- Job: joins the two side plates of a robot's pedestal near one end, so that plates and webs form a closed box.
- Side plates: 6 mm steel, upright, 108 mm apart inside. At one web they end 27 mm past its outer face. At the other they run on, by 25 mm at the foot and 740 mm at the top.
- Foot plate below and top plate above: 270 mm apart, face to face.
- The other web stands 332 mm away, middle to middle.
- Load: when the robot's arm brakes, the box is twisted by about 1.3 kN m about the vertical and pushed sideways by about 1 kN.
- Indoors, in a moulding shop. The joint is permanent.
- 300 a year.

The twist decides whether a thin plate will do. In a closed box the shear flow is the torque over twice the enclosed area: 1,300,000 / (2 x 332 x 114) = 17 N/mm. In 6 mm plate that is about 3 MPa, so strength leaves plenty in hand. I take 6 mm because the side plates have it: both can be cut from the same sheet, and welds between equal thicknesses heat both sides alike.

The material is S235, which welds without preheating. The web is a plain rectangle, 108 x 270 mm, laser-cut, with no holes to weaken the shear path. All four edges meet a neighbour, and the side plates' overhang leaves an open corner in which to lay the weld from outside.

The model, in OpenSCAD:

```openscad
// Web.

$fn = 96;

PEDESTAL_H = 290;
PEDESTAL_W = 120;
PEDESTAL_T = 6;
FOOT_T = 11;
TOP_T = 9;
SIDE_H = PEDESTAL_H - FOOT_T - TOP_T;

module web() {
    width = PEDESTAL_W - 2 * PEDESTAL_T;
    translate([-PEDESTAL_T / 2, -width / 2, 0])
        cube([PEDESTAL_T, width, SIDE_H]);
}

web();
```
